The inner half of a toy glove's right side arm hangs from the wrist and holds trigger drive and palm rest. x/z rearward/up from the wrist axis, y outward from the middle; mm.
- Turns ±10° on a 32 boss ending at y 48.6; a 13 shaft passes through.
- A wall on the boss, radius 10–13, 38–234° (0° rearward, 90° up), limits the swing; a 5.2 post at radius 11.5, 118° passes too.
- Pinion, bore 3.65, at −51.4/−74.8. Roller stubs 3.6 at −57.3/−61.5 and 9.8/−9.
- Trigger rack slides 25 rearward at z −71 to −65.3, y 45.3–51.7. Its tongue, x −78 to −62, z −70.6 to −68.4, points inward and must stop here under 50 N. A second rack slides up the arm from y 52.2.
- Palm rest on face y 43.5: screws −65.4/−60.2, −33.5/−60.4, −75.5/−76, each in a 4.8 sleeve (peg) from y 45.1 to 53.2.
- Cover from y 52: screws −17.4/−17.6, −1.8/−24, in 5.4 bosses that reach in to y 50.9; dowel 3.2 at −23.8/−27.5.
- 50,000 yearly.

I make this an open tray in ABS, moulded and pulled along y, with 1.6 mm walls from y 43.5 to the seam at 52. Pinion, racks and rollers are then simply laid in before the cover goes on.

The hub has a 32.25 mm bore for the boss. Its floor is slotted from 28 to 244 degrees, 10 more than the fixed wall at each end, so the slot's ends are the swing's stops. Round the post this slot is widened to 5.8 mm.

The trigger's hard stop is also just a slot. It ends at x −37, which is 25 mm behind the tongue's rear edge. There 50 N bears on 2.2 x 1.6 mm, or 14 MPa, which ABS carries, and with a straight wrist the gears are spared.

The pinion turns on a 3.4 mm post that is long enough to reach into the cover, so it is held at both ends. Ribs guide the trigger rack above and below. Round posts at the three palm rest screws stand up to the seam.

The model, in build123d:

```python
"""Right arm."""

import math
from functools import cache
from build123d import *

LEFT = -1
WALL = 1.6
RIB = 1.2
PLAY = 0.2
DRAFT = 1
FINE = 0.6
CLEAR_D = 2.9
WELL_D = 5.5
BOSS_D = 5.4
SHAFT_D = 13
JOURNAL_D = 3.2
PULL = 25  # travel of the trigger
SPARE = 1  # a swing of the wrist shifts the arm racks by up to this
ROLLER_D = 7.4
STUB_D = 3.6
ROLLER_REACH = ROLLER_D / 2 + 0.02
WRIST_D = 32
WRIST_Y = 48.6
STOP_R, STOP_ANGLES, SWING = (10, 13), (38, 234), 10  # the C-shaped wall, and the arms' swing to each side
KEEPER_R = 11.5
KEEPER_ANGLE = 118
KEEPER_D = (5.2, 4.4)
ARM_ANGLE, ARM_HUB_D = 46, 44.4
ARM_Y = 43.5
SEAM_Y = 52
COVER_Y = 58
ARM_OUTLINE = [(-14, -8), (12, 15), (18.4, 17.4, 4), (24, 22.8, 2), (31.2, 17, 2), (19.5, -13.5, 14), (1, -28, 20), (-27, -57.4), (-20.3, -58, 2),
               (-20.4, -65.4, 2), (-22.6, -68.5), (-22.9, -78.4, 2), (-71.7, -95.8, 2), (-82, -85.8, 2), (-82, -58, 2), (-71.9, -54, 6), (-59.8, -51.4, 4),
               (-52.6, -52.2), (-21, -19.3, 8), (-19, -8)]
PEGS = [(-65.4, -60.2), (-33.5, -60.4), (-75.5, -76)]
PEG_D = 4.8
HUB_SCREWS = [(-17.4, -17.6), (-1.8, -24)]
HUB_SEAT_Y = 48.6
HUB_BOSS_Y = 50.9
DOWEL, DOWEL_D = (-23.8, -27.5), 3.2
RACK_V = (-5.2, -9.6)
PINION_UV, ROLLER_UVS = (-89.5, -15), [(-84, RACK_V[0] + ROLLER_REACH), (0.3, RACK_V[1] - ROLLER_REACH)]
TONGUE_X = (-78, -62)
TONGUE_Z = (-70.6, -68.4)
TRIGGER_RACK_Z = (-71, -65.3)
SIDE = Plane.XZ


def polar(r, angle, u=0, v=0):
    return u + r * math.cos(math.radians(angle)), v + r * math.sin(math.radians(angle))


def on_arm(u, v):
    return polar(v, ARM_ANGLE + 90, *polar(u, ARM_ANGLE))


def across(side, x, z, angle=0, y=0):
    """The plane of a piece whose own z points out to that side."""
    u, v = polar(1, angle)
    return Plane((x, side * y, z), x_dir=(u, 0, v), z_dir=(0, side, 0))


ARM = across(LEFT, 0, 0, ARM_ANGLE)
PINION_X, PINION_Z = on_arm(*PINION_UV)


def closed(turns):
    """A sketch round turns that straight lines join: each is one point, or the three points of an arc."""
    edges = []
    for before, here in zip(turns[-1:] + turns, turns):
        edges += [Edge.make_line(before[-1], here[0])] + ([Edge.make_three_point_arc(*here)] if len(here) == 3 else [])
    return Sketch([Face(Wire(edges))])


def several(sketches):
    """Sketches that lie apart, as one."""
    return Sketch([face for sketch in sketches for face in sketch.faces()])


def corners_of(corners, r=0):
    """Corners as (point, radius), anticlockwise."""
    points = [(Vector(c[0], c[1]), c[2] if len(c) > 2 else r) for c in corners]
    area = sum(a.cross(b).Z for (a, _), (b, _) in zip(points, points[1:] + points[:1]))
    return points if area > 0 else points[::-1]


def outline(corners, r=0, inset=0):
    """A closed outline through corners (u, v) or (u, v, radius), moved inward by inset."""
    points, turns = corners_of(corners, r), []
    for k, (point, radius) in enumerate(points):
        into, out = (point - points[k - 1][0]).normalized(), (points[(k + 1) % len(points)][0] - point).normalized()
        turn = math.atan2(into.cross(out).Z, into.dot(out))
        inward = Vector(0, 0, 1).cross(into + out).normalized()
        point = point + inward * (inset / math.cos(turn / 2))
        radius = max(radius - math.copysign(1, turn) * inset, 0) if radius else 0
        reach, bulge = radius * math.tan(abs(turn) / 2), radius * (1 / math.cos(turn / 2) - 1)
        turns.append((point - into * reach, point + inward * math.copysign(bulge, turn), point + out * reach) if radius > 0.35 else (point,))
    return closed(turns)


def rect(u0, u1, v0, v1, r=0):
    return outline([(u0, v0), (u1, v0), (u1, v1), (u0, v1)], r)


def discs(places, d):
    with BuildSketch() as sketch:
        with Locations([tuple(p[:2]) for p in places]):
            Circle(d / 2)
    return sketch.sketch


def disc(u, v, d):
    return discs([(u, v)], d)


def slot(a, b, d):
    with BuildSketch() as sketch:
        with Locations(((a[0] + b[0]) / 2, (a[1] + b[1]) / 2)):
            SlotCenterToCenter(math.dist(a, b), d, rotation=math.degrees(math.atan2(b[1] - a[1], b[0] - a[0])))
    return sketch.sketch


def sector(r0, r1, start, end, u=0, v=0):
    with BuildSketch() as sketch:
        with BuildLine():
            inner, outer = (CenterArc((u, v), r, start, end - start) for r in (r0, r1))
            Line(inner @ 0, outer @ 0)
            Line(inner @ 1, outer @ 1)
        make_face()
    return sketch.sketch


def keeper_slot(d):
    """The way of the wrist's keeper boss through an arm and its cover."""
    with BuildSketch() as sketch:
        with BuildLine():
            arc = CenterArc((0, 0), KEEPER_R, KEEPER_ANGLE - SWING - 1, 2 * SWING + 2)
        SlotArc(arc, d)
    return sketch.sketch


def block(plane, sketch, start, end, draft=DRAFT):
    """The sketch extruded from one level of its plane to another, narrowing by the draft."""
    base, way = plane.offset(start), plane.z_dir * math.copysign(1, end - start)
    solids = [extrude(base * face, abs(end - start), dir=way, mode=Mode.PRIVATE).solid() for face in sketch.faces()]
    walls = lambda solid: [f for f in solid.faces() if abs(f.normal_at().dot(way)) < 1e-6]
    return [s.draft(walls(s), Plane(base.origin, z_dir=way), draft) for s in solids] if draft else solids


def pad(plane, sketch, start, end, draft=DRAFT):
    add(block(plane, sketch, start, end, draft))


def pocket(plane, sketch, start, end, draft=DRAFT):
    add(block(plane, sketch, start, end, draft), mode=Mode.SUBTRACT)


def screw_wells(plane, places, mouth, seat, through):
    pocket(plane, discs(places, WELL_D + 0.02 * abs(seat - mouth)), mouth, seat, FINE)
    pocket(plane, discs(places, CLEAR_D), seat, through, FINE)


def arm_shape(inset=0):
    return outline(ARM_OUTLINE, inset=inset) + disc(0, 0, ARM_HUB_D - 2 * inset)


@cache
def make_left_arm():
    floor, hub_floor = ARM_Y + WALL, WRIST_Y + PLAY + WALL
    rollers, (low, high) = [on_arm(*uv) for uv in ROLLER_UVS], TRIGGER_RACK_Z
    with BuildPart() as arm:
        pad(SIDE, arm_shape(), SEAM_Y, ARM_Y)
        pocket(SIDE, arm_shape(WALL), SEAM_Y, floor)
        pad(ARM, several(outline([(u, -19.2), (u - 0.4, -21.4), (u - 5.5, -20.2), (u - 5.5, -19.2)]) for u in range(-36, -60, -7)), SEAM_Y, ARM_Y)
        # Hub: it turns on the gear housing's boss, and the C-shaped wall stops it at the ends of the slot.
        pad(SIDE, disc(0, 0, ARM_HUB_D - 1.4), floor, hub_floor)
        pocket(SIDE, disc(0, 0, WRIST_D + 0.25), ARM_Y, WRIST_Y + PLAY, FINE)
        pocket(SIDE, several(sector(WRIST_D / 2 + WALL, 20.2, angle, angle + 115) for angle in (-70, 50, 170)), ARM_Y, WRIST_Y)
        pocket(SIDE, disc(0, 0, SHAFT_D + 0.8), hub_floor, WRIST_Y, 0)
        start, end, radii = STOP_ANGLES[0] - SWING, STOP_ANGLES[1] + SWING, (STOP_R[0] - 0.3, STOP_R[1] + 0.3)
        pad(SIDE, several(sector(*radii, angle, angle + 10) for angle in (start - 10, end)), hub_floor, SEAM_Y - 0.3, 0)
        pocket(SIDE, sector(*radii, start, end) + keeper_slot(KEEPER_D[0] + 0.6), hub_floor, WRIST_Y, 0)
        pad(SIDE, sector(20.2, 21.2, 0, 48), hub_floor, SEAM_Y - 0.3)
        # Ribs under the arm rack, and the channel of the trigger rack
        for v in (RACK_V[0] - 0.7, RACK_V[1] + 0.9):
            pad(ARM, rect(-81, -19, v - RIB / 2, v + RIB / 2) + rect(-117.6, -99, v - RIB / 2, v + RIB / 2), floor, SEAM_Y)
        pad(ARM, rect(13.6, 19.2, -4.4, -3.2) + rect(5, 18, -8.6, -7.4), hub_floor, SEAM_Y)
        pad(SIDE, rect(-81, -21.6, high + PLAY / 2, high + PLAY + RIB), floor, SEAM_Y)
        for x in ((-81, PINION_X - 7), (PINION_X + 7, -23.6)):
            pad(SIDE, rect(*x, low - PLAY - RIB, low - PLAY), floor, SEAM_Y - 0.3)
        # The end of this slot stops the trigger, so that with a straight wrist a hard squeeze doesn't reach the gears
        pocket(SIDE, rect(TONGUE_X[0] - SPARE, TONGUE_X[1] + PULL, TONGUE_Z[0] - PLAY, TONGUE_Z[1] + PLAY), floor, ARM_Y, 0)
        pad(SIDE, disc(PINION_X, PINION_Z, JOURNAL_D + 0.2), floor, COVER_Y, FINE)
        pad(SIDE, sector(6.9, 8.1, -90, 24, PINION_X, PINION_Z), floor, SEAM_Y - 0.6)
        # Posts
        pad(SIDE, discs(PEGS, 7.6) + several(rect(x - 3.2, x + 3.2, high + RIB, z) for x, z in PEGS[:2]), floor, SEAM_Y)
        pocket(SIDE, discs(PEGS, PEG_D + 0.1), SEAM_Y, floor, FINE)
        pocket(SIDE, discs(PEGS, PEG_D + 1.2), SEAM_Y, SEAM_Y - 0.7, 45)  # lead-in, and room for the peg's gate mark
        pocket(SIDE, discs(PEGS, CLEAR_D), floor, ARM_Y)
        pad(SIDE, disc(*rollers[0], 6.6), floor, SEAM_Y)
        pocket(SIDE, disc(*rollers[0], STUB_D + 0.25), SEAM_Y, floor, FINE)
        pad(SIDE, disc(*rollers[1], 6.6), hub_floor, SEAM_Y)
        pocket(SIDE, disc(*rollers[1], STUB_D + 0.25), SEAM_Y, WRIST_Y, FINE)
        pad(SIDE, slot(DOWEL, polar(1.4, ARM_ANGLE - 90, *DOWEL), 6), floor, SEAM_Y)
        pocket(SIDE, disc(*DOWEL, DOWEL_D + 0.15), SEAM_Y, floor, FINE)
        pad(ARM, outline([(-78.2, RACK_V[0] - 0.7), (-72.8, RACK_V[0] - 0.7), (-72.8, 0.1, 2.6), (-78.2, 0.1, 2.6)]), floor, SEAM_Y - 0.3)
        pocket(ARM, disc(-75.5, -2.6, 3), SEAM_Y - 0.3, floor)
        pad(SIDE, discs(HUB_SCREWS, 8.2), floor, SEAM_Y)
        pocket(SIDE, discs(HUB_SCREWS, BOSS_D + 0.4), SEAM_Y, HUB_BOSS_Y)
        screw_wells(SIDE, HUB_SCREWS, ARM_Y, HUB_SEAT_Y, HUB_BOSS_Y)
    return arm.part


piece = make_left_arm()

with BuildPart() as other:
    add(mirror(piece, about=Plane.XZ, mode=Mode.PRIVATE))

result = other.part
```
